Twenty-eight sprung chord bars lie across a zither, and one of these supports their ends on each side. It guides the bars up and down.

Heights count from the soundboard. Bars are 3 mm thick, 4.7 mm apart. Each ends in a leg 6.5 mm wide and 18 mm deep, from 14 to 32 mm up at rest, and travels 5 mm down. Under each leg stands a spring, 2.8 mm outside and 12 mm long as fitted. Two more pitches at one end take a guard: a channel 7.7 mm wide with 1.4 mm sides, whose web rests 31 mm up.

A lid of 151 x 13 mm with a 2 mm felt lining closes the top and stops the bars; three 2.2 mm tapping screws hold it. Pan-head tapping screws of 3.5 mm go into the board 83.5 mm either side of the middle, and the bars end 0.5 mm short of the line through them. A finger pushes a bar with 15 N, up to 30 degrees off plumb. Tools must open straight, without slides. 4,000 a year.

Thirty narrow cells in one piece, 4,000 times a year, call for moulding. ABS slides well enough on the bars and holds small screws.

The piece is a comb. Cells are 3.3 mm wide at the floor, open upward and toward the strings, so the mould opens straight. Walls between them are 1.4 mm thick there, tapering with 0.5 degrees of draft. The closed back stops the bars endwise.

Heights follow from the bars: cell floors at 9 mm stop the legs after 5 mm of travel, spring wells go down to 2 mm, and the rim at 34 mm leaves room for the felt. Dividers end at 31 mm to carry the guard's web. They guide 17 to 18 mm of each leg, which limits tilting under a slanted push.

The thick back and ends are cored from above and below to even the walls and avoid sink marks. Lugs 4.5 mm thick take the board's screws, and three bosses the lid's.

The model, in FreeCAD:

```python
"""Holder. A comb of cells, open toward -y, each over a spring well; cored from above and below to even walls."""

import math

import FreeCAD as App
import Part
from FreeCAD import Vector

SCREW_HOLE = 3.8
BAR_PITCH = 4.7
CELLS = 30
BAR_H = 10
BAR_Z = 22
LEG_H = 8
STROKE = 5  # from rest until the legs meet their cells' floors
SPRING_FITTED = 12
HOLDER_L = 152
HOLDER_W = 14
HOLDER_R = 2
LUG_L, LUG_T, LUG_R, LUG_SCREW_X = 176, 4.5, 3, 83.5
DRAFT, CELL_DRAFT, WALL = 1, 0.5, 1.7
CELL_W, WELL_D, WELL_Y, DIVIDER_Z, WEB_Z = 3.3, 3.2, -3.5, 31, 17
LINER_T = 2
HOLDER_H, CELL_FLOOR, WELL_FLOOR = BAR_Z + BAR_H + LINER_T, BAR_Z - LEG_H - STROKE, BAR_Z - LEG_H - SPRING_FITTED
CAP_L = 151
CAP_W = 13
CAP_SCREWS = [(-72.7, 0), (0, 4), (72.7, 0)]
CAP_PILOT = 1.8
CAP_PILOT_DEPTH = 12
BOSS_W = 4.4


def cell_x(k):
    return (k - (CELLS - 1) / 2) * BAR_PITCH


def lean(height, draft):
    return height * math.tan(math.radians(draft))


def frustum(length, width, top_length, top_width, height):
    # a wedge tapers along y, so it is stood up afterwards
    wedge = Part.makeWedge(
        -length / 2, 0, -width / 2, -top_width / 2, -top_length / 2,
        length / 2, height, width / 2, top_width / 2, top_length / 2,
    )
    wedge.rotate(Vector(0, 0, 0), Vector(1, 0, 0), 90)
    return wedge


def rounded_block(length, radius, height, draft=DRAFT):
    inset = lean(height, draft)
    x, y = length / 2 - radius, HOLDER_W / 2 - radius
    along = frustum(length, 2 * y, length - 2 * inset, 2 * y, height)
    across = frustum(2 * x, HOLDER_W, 2 * x, HOLDER_W - 2 * inset, height)
    corners = []
    for i, (cx, cy) in enumerate([(x, y), (-x, y), (-x, -y), (x, -y)]):
        centre = Vector(cx, cy, 0)
        corner = Part.makeCone(radius, radius - inset, height, centre, Vector(0, 0, 1), 90)
        corner.rotate(centre, Vector(0, 0, 1), 90 * i)
        corners.append(corner)
    return along.multiFuse([across] + corners).removeSplitter()


comb = (CELLS - 1) * BAR_PITCH + CELL_W
inner_l, inner_w = HOLDER_L - 2 * WALL, HOLDER_W - 2 * WALL

body = rounded_block(HOLDER_L, HOLDER_R, HOLDER_H).fuse(rounded_block(LUG_L, LUG_R, LUG_T)).removeSplitter()

# the cells widen toward the top with their draft
cell_h = HOLDER_H - CELL_FLOOR
spread = 2 * lean(cell_h, CELL_DRAFT)
cell = frustum(CELL_W, HOLDER_W, CELL_W + spread, HOLDER_W + spread, cell_h)
body = body.cut([cell.translated(Vector(cell_x(k), -HOLDER_W / 2, CELL_FLOOR)) for k in range(CELLS)])

# room for the liner, and for the guard's web
body = body.cut(Part.makeBox(comb, HOLDER_W, HOLDER_H, Vector(-comb / 2, -HOLDER_W, DIVIDER_Z)))

well_h = CELL_FLOOR - WELL_FLOOR
well = Part.makeCone(WELL_D / 2 - lean(well_h, CELL_DRAFT), WELL_D / 2, well_h)
body = body.cut([well.translated(Vector(cell_x(k), WELL_Y, WELL_FLOOR)) for k in range(CELLS)])

for behind, floor in ((0, CELL_FLOOR), (WALL, WEB_Z)):
    core_h = floor - WALL
    inset = lean(core_h, DRAFT)
    core = frustum(inner_l, inner_w, inner_l - 2 * inset, inner_w - 2 * inset, core_h)
    # the walls around the comb thicken upward
    kept = rounded_block(comb + 2 * WALL, 0, core_h, -DRAFT)
    core = core.cut(kept.translated(Vector(0, behind - HOLDER_W / 2, 0)))
    body = body.cut(core)

# four pockets from above, between them the bosses for the cap's screws
top_core_h = HOLDER_H - WEB_Z
inset = lean(top_core_h, DRAFT)
far_x, far_y = CAP_L / 2 - WALL, CAP_W / 2 - WALL
pocket_w = far_y - BOSS_W / 2
pockets = []
for near_x, side in ((BOSS_W / 2, 1), (comb / 2 + WALL, -1)):
    pocket_l = far_x - near_x
    pocket = frustum(pocket_l - 2 * inset, pocket_w - 2 * inset, pocket_l, pocket_w, top_core_h)
    for end in (-1, 1):
        pockets.append(
            pocket.translated(Vector(end * (near_x + far_x) / 2, side * (BOSS_W / 2 + far_y) / 2, WEB_Z))
        )
body = body.cut(pockets)

pilot = Part.makeCone(CAP_PILOT / 2 - lean(CAP_PILOT_DEPTH, CELL_DRAFT), CAP_PILOT / 2, CAP_PILOT_DEPTH)
body = body.cut([pilot.translated(Vector(x, y, HOLDER_H - CAP_PILOT_DEPTH)) for x, y in CAP_SCREWS])

body = body.cut(
    [
        Part.makeCylinder(SCREW_HOLE / 2, 2 * HOLDER_H, Vector(x, 0, -HOLDER_H))
        for x in (-LUG_SCREW_X, LUG_SCREW_X)
    ]
)

result = body.removeSplitter()
Part.show(result)
```
